Behind the washing roller of a floor robot lies a long, narrow box for dirty water. Staff pull it out to the right to rinse it. The part wanted carries the box and guides it.

Datum: floor, under the roller's axis, on the robot's centre line; x forward, y left, z up, in mm.
- Box: underside at z 15, where it spans x −60 to −42; at z 42 it is 0.4 wider on each side. Full, it weighs under 0.5 kg.
- Fixing: two bosses on the roof above, tops at z 93, at x −54, y −100 and y 88, for 2.9 mm screws. The roof's rear edge is at x −61.
- The roller's pile reaches back to x −38 at z 38.
- A rubber blade on the box's front comes down to z 44.
- A fixed wall stands behind at x −64.5, and a plate at y 170.
- Keep 12 clear of the floor.
- Dirty water and detergent; 3,000 a year.

Between the box and the pile there are only about 4 mm, and behind the box less than 5. A moulded channel with useful walls would fill that, so this is 1.5 mm sheet: aluminium 5052, which stands the wet, cut by laser and bent.

The channel is 20.5 mm wide inside, which leaves the tapered box room to slide, and 292 mm long. Its floor carries the box at z 15 and its underside is at 13.5. Both sides end at z 42, just under the rubber blade. The front one stays 1.4 mm clear of the pile.

Two hangers, 16 mm wide, grow out of the rear side. They pass up behind the roof's edge and bend forward on to the bosses, with one 3.4 mm hole each. Their roots widen into the channel's side with round corners. The load is only 5 N, so two screws are enough.

The model, in build123d:

```python
"""Box rail.

The origin lies on the floor, 66 ahead of the roller's axis: x here is the brief's x less 66. y and z are the brief's.
"""

import math
from build123d import *

CLEAR_3 = 3.4
HOOD_X0 = -127
HOOD_Z = 84
SUMP_X1 = -107.3
SUMP_Z = 15
SUMP_RAIL_T, SUMP_RAIL_YS, SUMP_RAIL_LIP, SUMP_TABS, SUMP_TAB_X, SUMP_TAB_Z = 1.5, (-126, 166), 42, (-100, 88), -120, 93  # the box slides in it


def outline(*corners):
    """A face through corners (u, v) or (u, v, radius)."""
    clockwise = sum(a[0] * b[1] - a[1] * b[0] for a, b in zip(corners, corners[1:] + corners[:1])) < 0
    with BuildSketch() as sketch:
        Polygon(*[c[:2] for c in (corners[::-1] if clockwise else corners)], align=None)
        for u, v, *radius in corners:
            if radius and radius[0]:
                fillet(sketch.vertices().sort_by_distance((u, v, 0))[0], radius[0])
    return sketch.face()


def rounded(u0, u1, v0, v1, r=0):
    return outline((u0, v0, r), (u1, v0, r), (u1, v1, r), (u0, v1, r))


def along_z(face, z0, z1, draft=0):
    """The face, drawn in x and y, extruded from z0 to z1; it narrows on the way by the draft."""
    solid = Solid.extrude_taper(face, (0, 0, abs(z1 - z0)), draft) if draft else Solid.extrude(face, (0, 0, abs(z1 - z0)))
    return Pos(0, 0, z0) * (solid if z1 > z0 else solid.mirror(Plane.XY))


def along_x(face, x0, x1, draft=0):
    """The same for a face drawn in y and z."""
    return Plane.YZ * along_z(face, x0, x1, draft)


def slab(x0, x1, y0, y1, z0, z1, r=0, draft=0):
    return along_z(rounded(x0, x1, y0, y1, r), z0, z1, draft)


def rod(start, end, d, draft=0):
    """A round pin from start to end; d holds at the start."""
    way = Vector(end) - Vector(start)
    seat = Plane(start, z_dir=way)
    if draft:
        return Solid.make_cone(d / 2, d / 2 - way.length * math.tan(math.radians(draft)), way.length, seat)
    return Solid.make_cylinder(d / 2, way.length, seat)


def peg(x, y, z0, z1, d, draft=0):
    return rod((x, y, z0), (x, y, z1), d, draft)


def fold(start, end, u, v, t):
    """A right-angle bend of sheet t, inner radius t, about the line start to end, from direction u to direction v."""
    u, v = Vector(u), Vector(v)
    with BuildSketch() as sketch:
        Circle(2 * t)
        Circle(t, mode=Mode.SUBTRACT)
        Rectangle(3 * t, 3 * t, align=Align.MIN, mode=Mode.INTERSECT)
    return Solid.extrude(Plane(start, x_dir=u, z_dir=u.cross(v)) * sketch.face(), Vector(end) - Vector(start))


t, (y0, y1) = SUMP_RAIL_T, SUMP_RAIL_YS
back, front, knee = HOOD_X0 - 0.4, SUMP_X1 + 0.4, SUMP_Z + t
with BuildPart() as rail:
    add(slab(back + t, front - t, y0, y1, SUMP_Z - t, SUMP_Z))
    add([fold((x, y0, knee), (x, y1, knee), (way, 0, 0), (0, 0, -1), t) for x, way in ((back + t, -1), (front - t, 1))])
    add(along_x(outline((y0, knee), (y1, knee), (y1, SUMP_RAIL_LIP, 4), (y0, SUMP_RAIL_LIP, 4)), front, front + t))
    tabs = [corner for y in SUMP_TABS[::-1] for corner in ((y + 16, SUMP_RAIL_LIP, 4), (y + 8, HOOD_Z, 6), (y + 8, SUMP_TAB_Z - t), (y - 8, SUMP_TAB_Z - t), (y - 8, HOOD_Z, 6), (y - 16, SUMP_RAIL_LIP, 4))]
    add(along_x(outline((y0, knee), (y1, knee), (y1, SUMP_RAIL_LIP, 4), *tabs, (y0, SUMP_RAIL_LIP, 2)), back - t, back))
    for y in SUMP_TABS:
        add(fold((back + t, y - 8, SUMP_TAB_Z - t), (back + t, y + 8, SUMP_TAB_Z - t), (-1, 0, 0), (0, 0, 1), t))
        add(along_z(outline((back + t, y - 8), (SUMP_TAB_X + 5, y - 8, 2), (SUMP_TAB_X + 5, y + 8, 2), (back + t, y + 8)), SUMP_TAB_Z, SUMP_TAB_Z + t))
        add(peg(SUMP_TAB_X, y, SUMP_TAB_Z, SUMP_TAB_Z + t, CLEAR_3), mode=Mode.SUBTRACT)

result = rail.part
```
